An operator panel stands on a post on top of a sheet-steel control cabinet. The roof is only 1.5 mm thick and needs backing from inside.

Datum: the axis of the cable hole in the roof.
- The post's foot has four M6 screws at ±38 mm front to back and ±42 mm sideways, with nuts inside the cabinet.
- The cable gland's lock nut, 24 mm across flats, sits against the roof's underside on the axis.
- The cabinet's back wall is 111.5 mm behind the axis. The roof's folded front lip is 58.5 mm in front, with a bend inside its corner.
- Sideways there are 125 mm free. Below the roof there are 20 mm, nuts and screw ends included.
- Load: someone leaning sideways on the panel with 150 N, 550 mm above the roof.
- The cabinet is powder-coated after it is built. 300 a year.

Leaning on the panel makes 82 N m, or about 1 kN on each pair of screws across their 84 mm. The backing has to take this to the cabinet's walls, because 1.5 mm sheet alone would see around 1,000 MPa.

A flat 6 mm S235 plate brings that down to about 63 MPa at the screw holes (24 N m over 63 x 6²/6 mm³). It is laser-cut, tumbled, and welded to the roof and the back wall before coating.

It runs from the back wall to 3 mm short of the front lip, clear of the bend, so it is 167 mm long. It is 140 mm wide, which leaves 28 mm outside each row of screws.

The middle hole is 34 mm, so the gland's nut, about 28 mm over its corners, lies flat on the thin roof and a thin-walled socket can turn it. Four 6.6 mm holes take the M6 screws.

The model, in OpenSCAD:

```openscad
// Roof plate. Under the roof, it carries the pendant from the back wall to the front lip.

$fn = 96;

EPS = 0.01;
CLEAR_6 = 6.6;  // ISO 273

FRAME_X = 305;
CABINET_T = 1.5;
CABINET_D = 173;
PENDANT_AT = [418, 110];
PENDANT_FOOT_T = 6;
PENDANT_SCREWS = corners(38, 42);
PENDANT_WAY = 34;

wall = FRAME_X - PENDANT_AT[0];

function corners(x, y) = [for (v = [-1, 1], u = [-1, 1]) [u * x, v * y]];

function both(half) = [-half, half];

// A box between these bounds; r rounds its upright edges.
module block(x, y, z, r) {
    translate([x[0], y[0], z[0]])
        linear_extrude(z[1] - z[0])
            offset(r) offset(delta = -r)
                square([x[1] - x[0], y[1] - y[0]]);
}

// Holes through the plate.
module drill(places, d) {
    for (p = places)
        translate([p[0], p[1], -EPS])
            cylinder(d = d, h = PENDANT_FOOT_T + 2 * EPS);
}

module pendant_plate(x, y, r, screws = []) {
    difference() {
        block(x, y, [0, PENDANT_FOOT_T], r);
        drill([[0, 0]], PENDANT_WAY);
        drill(screws, CLEAR_6);
    }
}

pendant_plate([wall + CABINET_T, wall + CABINET_D - 3 * CABINET_T], both(70), 3, PENDANT_SCREWS);
```
